A fire robot cools itself with a small sprinkler above its water cannon. This part carries the sprinkler and feeds it from a solenoid valve. Datum: the valve's top face.

- Valve: G1/4 female port in its top, 12 mm deep.
- Sprinkler: G1/4 female, 13 mm deep, with four 2.5 mm jets. Its seat must be at least 70 mm above the datum, so that the falling water clears the swivels beside the valve.
- Water at up to 0.8 MPa; the part must not choke the jets.
- Radiant heat, dirty water, and vibration while driving.
- Both threads are set with sealing threadlocker, since G1/4 is parallel and does not seal by itself.
- The sprinkler is screwed on by hand tool and has no other support.
- One to a robot, 120 a year.

The jets set the bore: four holes of 2.5 mm have 20 mm² together, and a 6 mm bore has 28 mm², so the jets stay the narrowest place.

The part is turned from thick stainless tube, which needs no coating in heat and water. Between its shoulders it is 16 mm across and 82 mm long, which lifts the sprinkler past the 70 mm asked for. Both shoulders are wider than the thread, so valve and sprinkler each tighten against a square face. If the stalk were round and smooth all along, a spanner could neither turn it into the valve nor hold it while the sprinkler is tightened. So it has two opposite flats, 14 mm across and 10 mm long, milled from 5 mm above the lower shoulder; they leave 4 mm of wall.

Each end has a G1/4 stub 10 mm long, which stops short of the bottom of either port. A 3 mm undercut behind the thread lets the tool run out and the shoulder seat fully. It is 11 mm across, so the wall there is still 2.5 mm.

CAD program (OpenSCAD, mm):

```openscad
// Stalk.

$fn = 96;

LEAD_IN = 0.5;
G14 = 13.16;
STALK_LENGTH = 82;
FLATS = 14;  // for a 14 mm spanner
FLATS_START = 5;
FLATS_LENGTH = 10;

DIAMETER = 16;
BORE = 6;
SPIGOT_LENGTH = 10;
GROOVE_ROOT = 11;
GROOVE_WIDTH = 3;

// Round bar from z = 0 up, with a chamfer c at each end.
module chamfered_bar(d, h, c = LEAD_IN) {
    rotate_extrude()
        polygon([
            [0, 0], [d / 2 - c, 0], [d / 2, c],
            [d / 2, h - c], [d / 2 - c, h], [0, h]
        ]);
}

// Half section of the bore, flared at both ends.
module bore() {
    eps = 0.01;
    r = BORE / 2;
    bottom = -SPIGOT_LENGTH;
    top = STALK_LENGTH + SPIGOT_LENGTH;
    rotate_extrude()
        polygon([
            [0, bottom - eps], [r + LEAD_IN + eps, bottom - eps],
            [r, bottom + LEAD_IN], [r, top - LEAD_IN],
            [r + LEAD_IN + eps, top + eps], [0, top + eps]
        ]);
}

// Spigot from z = 0 up: a groove at its root, then the G14 diameter with a lead-in.
module spigot() {
    rotate_extrude()
        polygon([
            [0, -1], [GROOVE_ROOT / 2, -1],
            [GROOVE_ROOT / 2, GROOVE_WIDTH], [G14 / 2, GROOVE_WIDTH],
            [G14 / 2, SPIGOT_LENGTH - LEAD_IN],
            [G14 / 2 - LEAD_IN, SPIGOT_LENGTH], [0, SPIGOT_LENGTH]
        ]);
}

difference() {
    union() {
        chamfered_bar(DIAMETER, STALK_LENGTH);
        mirror([0, 0, 1]) spigot();
        translate([0, 0, STALK_LENGTH]) spigot();
    }
    bore();
    for (s = [-1, 1])
        translate([s * (FLATS / 2 + 5), 0, FLATS_START + FLATS_LENGTH / 2])
            cube([10, 20, FLATS_LENGTH], center = true);
}
```
